The first arm of a robot is a hollow aluminium casting, open at both ends. Each end needs a closure that customers will see and hands will touch.

Seen from the end, measured from the middle of the machined face:
- The arm's outline is 80 high, 148 wide at top and bottom and 154 at mid-height, with corners of R8 and sides softly rounded.
- The opening is 134 wide and 50 high.
- Four M4 threads, 10 deep, lie at ±67 across and ±32 up.

What it must do:
- follow the arm's outline without a ledge
- keep fingers and dust away from the cables
- have no sharp edges, and no screw heads that stand out
- come off for service many times without wearing out
- match a light grey painted arm

It carries no load but a knock or a leaning hand. Both ends are alike: two per robot, 800 a year.

A light, visible lid at 800 a year pays for a simple mould. ABS coloured right through needs no paint and takes knocks.

The cap starts with exactly the arm's outline and rises 12 mm. Its sides lean 3°, which frees it from the mould, and its outer edge is rounded with R6. Inside it is hollow, with a 2.5 mm wall for even cooling.

The threads lie close to the corners, so the cap steps down there to tabs 3 mm thick. An M4 cap screw's head ends 7 mm above the arm, well below the cap's face. Each pocket is 8.6 mm wide at its floor and opens to the side, so the mould needs no slides.

Left plain, the edges where the pockets break through the cap's face and sides are sharp. The worst are at the corners, where the ridge beside each pocket runs out in an edge of less than 60°. All these edges are therefore rounded with R0.5. Each pocket's floor meets its walls in the same radius, so that the rounding runs round the pocket without a break. That leaves 7.6 mm of flat floor for a screw head of 7 mm.

Plastic creeps under a screw, and these come out often. The holes are therefore 6 mm, for steel sleeves 3 mm long that take the clamping load, flush with the tabs.

CAD program (FreeCAD, mm):

```python
"""End cap."""

import math
import FreeCAD as App
import Part
from FreeCAD import Vector

ARM1_HEIGHT = 80
LIMITER = {3: (4.5, 3.2), 4: (6, 4.3)}


def grid(xs, ys):
    return [(x, y) for x in xs for y in ys]


def both(size, middle=0):
    return middle - size, middle + size


ARM1_WIDTH, ARM1_FLAT, ARM1_CORNER, ARM1_CREST = 154, 148, 8, 80  # at mid-height, at top and bottom; radii of the corners and at mid-height
CAP_HEIGHT, CAP_SCREWS = 12, grid(both(67), both(32))
LID_WALL, LID_TAB, LID_NOTCH = 2.5, 3, 4.3
LID_EDGE = 0.5  # radius of the pockets' rims, and round their floors


def drill(shape, points, d, top, depth):
    for x, y in points:
        shape = shape.cut(Part.makeCylinder(d / 2, depth, Vector(x, y, top - depth)))
    return shape


def rounded(outline, z, inset=0):
    """A wire round a convex, counterclockwise outline of (x, y, corner radius), moved inwards by inset."""
    corners = []
    for i, (x, y, radius) in enumerate(outline):
        before, after = outline[i - 1], outline[(i + 1) % len(outline)]
        n1 = Vector(y - before[1], before[0] - x, 0).normalize()
        n2 = Vector(after[1] - y, x - after[0], 0).normalize()
        centre = Vector(x, y, z) - (n1 + n2) * (radius / (1 + n1.dot(n2)))
        r = radius - inset
        corners.append((centre + n1 * r, centre + (n1 + n2).normalize() * r, centre + n2 * r))
    edges = []
    for i, (start, middle, end) in enumerate(corners):
        edges.append(Part.Arc(start, middle, end).toShape())
        edges.append(Part.LineSegment(end, corners[(i + 1) % len(corners)][0]).toShape())
    return Part.Wire(edges)


def tapered(outline, z, height, taper):
    """A solid on the outline at height z. It narrows upwards with a positive taper."""
    inset = height * math.tan(math.radians(taper))
    return Part.makeLoft([rounded(outline, z), rounded(outline, z + height, inset)], True, True)


def edges_at(shape, z):
    return [e for e in shape.Edges if abs(e.CenterOfMass.z - z) < 1e-4]


def rim(shape, body, pocket):
    """The edges of shape where the skins of body and pocket cross."""
    edges = []
    for e in shape.Edges:
        middle = Part.Vertex(e.valueAt((e.FirstParameter + e.LastParameter) / 2))
        if all(s.Shells[0].distToShape(middle)[0] < 1e-3 for s in (body, pocket)):
            edges.append(e)
    return edges


def arm1_section(inset=0):
    half, flat, high = ARM1_WIDTH / 2 - inset, ARM1_FLAT / 2 - inset, ARM1_HEIGHT / 2 - inset
    corner, crest = ARM1_CORNER - inset, ARM1_CREST - inset
    return [(half, 0, crest), (flat, high, corner), (-flat, high, corner),
            (-half, 0, crest), (-flat, -high, corner), (flat, -high, corner)]


def lid_body(outline, height, slope, edge, screws, inset):
    """A shallow lid, or with an inset the room in it. The corners step down to tabs for the screws, in pockets with rounded rims."""
    reach = LID_NOTCH + inset
    top = height - inset
    body = tapered(outline, 0, top, slope)
    body = body.makeFillet(max(edge - inset, 1), edges_at(body, top))
    for x, y in screws:
        across = 40 if inset else 2 * reach
        x1, x2 = both(20, x + math.copysign(20 - reach, x))
        y1, y2 = both(across / 2, y + math.copysign(across / 2 - reach, y))
        corner = reach - 1
        floor = 0 if inset else LID_TAB
        pocket = tapered([(x1, y1, corner), (x2, y1, corner), (x2, y2, corner), (x1, y2, corner)], floor, height, -3)
        if inset:
            body = body.cut(pocket)
        else:
            pocket = pocket.makeFillet(LID_EDGE, edges_at(pocket, floor))
            notched = body.cut(pocket)
            body = notched.makeFillet(LID_EDGE, rim(notched, body, pocket))
    return body


def end_cap_body(inset=0):
    return lid_body(arm1_section(inset), CAP_HEIGHT, 3, 6, CAP_SCREWS, inset)


def lid(body, screws):
    shell = body().cut(body(LID_WALL))
    return drill(shell, screws, LIMITER[4][0], LID_TAB, LID_TAB).removeSplitter()


def make_end_cap():
    return lid(end_cap_body, CAP_SCREWS)


result = make_end_cap()
Part.show(result)
```
